- Turns a vacuum chuck at up to 6,000 rpm and leads suction to it.
- Datum: lower face of its housing, z = 0, on the axis.
- Coupling: bore 10, z −24 to −10, key 3 × 3 × 10; 1.9 N m peak.
- Lock nut M12 × 1: z −6 to 2.
- Bearings, bore 12: z 2–12 and 42–52. A slinger, bore 12.1, fills z 12–17; a 12 mm circlip sits at z 52.
- Vacuum chamber: z 25–33, between two PTFE lip seals for a 17 mm shaft.
- Another lip seal, for 12 mm: z 55.6–62.6.
- Drip collar: bore 10, seat at z 64.5, M4 set screw from the front at z 72.
- Chuck: bore 10, z 76–96, sealed by an O-ring 7 × 1.5 at z 79.5.
- Side pull: 22 N at z 103.5.
- Resist and solvents inside and out. 100 a year.

Three seal lips rub on this shaft and solvents wet it, so it is 420 stainless: turned, hardened, then ground on seats, land, stem and nose.

The 17 mm land from z 17 to 42 runs under both inner seals, and its ends are shoulders for slinger and upper bearing. Above it the diameters only step down: 12 at the bearing, 11.95 at the stem, 9.97 at the nose. The upper bearing therefore goes on from above, and slinger, lower bearing and nut from below.

A 3.5 mm bore runs 70 mm down from the tip and meets a 3 mm cross hole in the chamber. It is gun drilled because it is 20 diameters deep.

The O-ring groove, 7.4 mm at its floor, is the weakest section. With 22 N acting 25 mm above, it sees 15 MPa. A small flat takes the set screw, so its burr cannot jam the collar. The finished spindle is balanced.

The model, in FreeCAD:

```python
"""Spindle. Heights as in the spindle housing. Bearing seats, seal land, stem and nose are hardened and ground."""

import FreeCAD as App
import Part
from FreeCAD import Vector

LEAD_IN, EDGE = 0.5, 0.3
HEIGHT = 275
BASE_T = 4
FOOT_H = 16
BASE_Z = FOOT_H + BASE_T
DECK_Z = BASE_Z + HEIGHT
POST_H = 88
MOTOR_PLATE_T = 10
MOTOR_SHAFT_L = 30
COUPLING_L = 44
COUPLING_HUB = 14
BELL_H = 60
BEARING_BORE = 12
BEARING_W = 10
LOWER_BEARING_Z = 2
UPPER_BEARING_Z = 42
SEAL_BORE = 17
CHAMBER_Z = 29
SLINGER_T = 2
WEEP_Z = 16
CLIP_GROOVE_D = 11.5
CLIP_GROOVE_W = 1.1
LOCK_NUT_H = 8
LOCK_PITCH = 1
TAIL_D, KEY_SIDE, KEY_L, KEY_SINK = 10, 3, 10, 1.8  # DIN 6885
STEM_D, CROSS_HOLE_D, RELIEF_W, RELIEF_DEEP = 11.95, 3, 1, 0.2
MOTOR_Z = BASE_Z + POST_H
HOUSING_Z = MOTOR_Z + MOTOR_PLATE_T + BELL_H
COUPLING_Z = MOTOR_Z + MOTOR_SHAFT_L - COUPLING_HUB
TAIL_Z = COUPLING_Z + COUPLING_L - COUPLING_HUB - HOUSING_Z
KEY_Z = TAIL_Z + COUPLING_HUB / 2
LOCK_THREAD_Z = LOWER_BEARING_Z - LOCK_NUT_H - 2
CLIP_Z = UPPER_BEARING_Z + BEARING_W
LAND_Z = WEEP_Z + SLINGER_T / 2
COLLAR_H = 11.5
FLAT_UP = 7.5
FLAT_R = 4.5
FLAT_L = 5
NOSE_D, NOSE_L, NOSE_BORE, NOSE_DEPTH, NOSE_PLAY = 10, 20, 3.5, 21, 0.03
NOSE_RING_UP = 3.5
NOSE_GROOVE_D = 7.4
NOSE_GROOVE_W = 2
CHUCK_Z = DECK_Z - NOSE_DEPTH - NOSE_L
COLLAR_Z, TIP_Z = CHUCK_Z - COLLAR_H - HOUSING_Z, CHUCK_Z + NOSE_L - HOUSING_Z
NOSE_BORE_L = TIP_Z - CHAMBER_Z + CROSS_HOLE_D
UP = Vector(0, 0, 1)
NOSE_FLAT = Vector(0, -FLAT_R, FLAT_UP)  # from the drip collar's seat


def half_section(*points):
    """The half section of a round piece, as (radius, height)."""
    corners = [Vector(r, 0, z) for r, z in points]
    return Part.Face(Part.makePolygon(corners + corners[:1]))


def land(r, low, high, below=0, above=0, slope=1):
    """One diameter of a turned outline, with a chamfer below and above, slope times as long as deep."""
    start = [(r - below, low), (r, low + below * slope)] if below else [(r, low)]
    finish = [(r, high - above * slope), (r - above, high)] if above else [(r, high)]
    return start + finish


NOSE_R = (NOSE_D - NOSE_PLAY) / 2
SPINDLE_OUTSIDE = [*land(TAIL_D / 2, TAIL_Z, LOCK_THREAD_Z, LEAD_IN), *land(BEARING_BORE / 2, LOCK_THREAD_Z, LAND_Z, 0.8),
                   *land(SEAL_BORE / 2, LAND_Z, UPPER_BEARING_Z, EDGE, slope=4), *land(BEARING_BORE / 2, UPPER_BEARING_Z, CLIP_Z),
                   *land(STEM_D / 2, CLIP_Z + CLIP_GROOVE_W, COLLAR_Z), *land(NOSE_R, COLLAR_Z, TIP_Z, 0, 0.4, slope=2.5)]
SPINDLE_GROOVES = {"thread run-out": (BEARING_BORE - 1.6 * LOCK_PITCH, LOWER_BEARING_Z - 1.5, 2 * LOCK_PITCH),
                   "lower relief": (BEARING_BORE - 2 * RELIEF_DEEP, LAND_Z - RELIEF_W, RELIEF_W),
                   "upper relief": (BEARING_BORE - 2 * RELIEF_DEEP, UPPER_BEARING_Z, RELIEF_W),
                   "circlip groove": (CLIP_GROOVE_D, CLIP_Z, CLIP_GROOVE_W),
                   "nose relief": (NOSE_D - 2 * RELIEF_DEEP, COLLAR_Z, RELIEF_W),
                   "O-ring groove": (NOSE_GROOVE_D, TIP_Z - NOSE_L + NOSE_RING_UP - NOSE_GROOVE_W / 2, NOSE_GROOVE_W)}  # floor diameter, lower flank, width

spindle = half_section(*SPINDLE_OUTSIDE, (0, TIP_Z), (0, TAIL_Z)).revolve(Vector(0, 0, 0), UP, 360)
for d, z, wide in SPINDLE_GROOVES.values():
    ring = Part.makeCylinder(SEAL_BORE, wide, Vector(0, 0, z)).cut(Part.makeCylinder(d / 2, wide, Vector(0, 0, z)))
    spindle = spindle.cut(ring)

spindle = spindle.cut(Part.makeCylinder(NOSE_BORE / 2, NOSE_BORE_L, Vector(0, 0, TIP_Z - NOSE_BORE_L)))
spindle = spindle.cut(Part.makeCylinder(CROSS_HOLE_D / 2, 2 * SEAL_BORE, Vector(0, -SEAL_BORE, CHAMBER_Z), Vector(0, 1, 0)))  # to the ring chamber

flat_corner = Vector(0, 0, COLLAR_Z) + NOSE_FLAT - Vector(NOSE_D / 2, NOSE_D, FLAT_L / 2)
spindle = spindle.cut(Part.makeBox(NOSE_D, NOSE_D, FLAT_L, flat_corner))

key_y = KEY_SINK - TAIL_D / 2
key_r = KEY_SIDE / 2
key_low, key_high = KEY_Z - KEY_L / 2, KEY_Z + KEY_L / 2
p1 = Vector(key_r, key_y, key_low + key_r)
p2 = Vector(key_r, key_y, key_high - key_r)
p3 = Vector(-key_r, key_y, key_high - key_r)
p4 = Vector(-key_r, key_y, key_low + key_r)
keyway = Part.Wire([
    Part.LineSegment(p1, p2).toShape(),
    Part.Arc(p2, Vector(0, key_y, key_high), p3).toShape(),
    Part.LineSegment(p3, p4).toShape(),
    Part.Arc(p4, Vector(0, key_y, key_low), p1).toShape(),
])
spindle = spindle.cut(Part.Face(keyway).extrude(Vector(0, -KEY_SIDE, 0)))

result = spindle.removeSplitter()
Part.show(result)
```
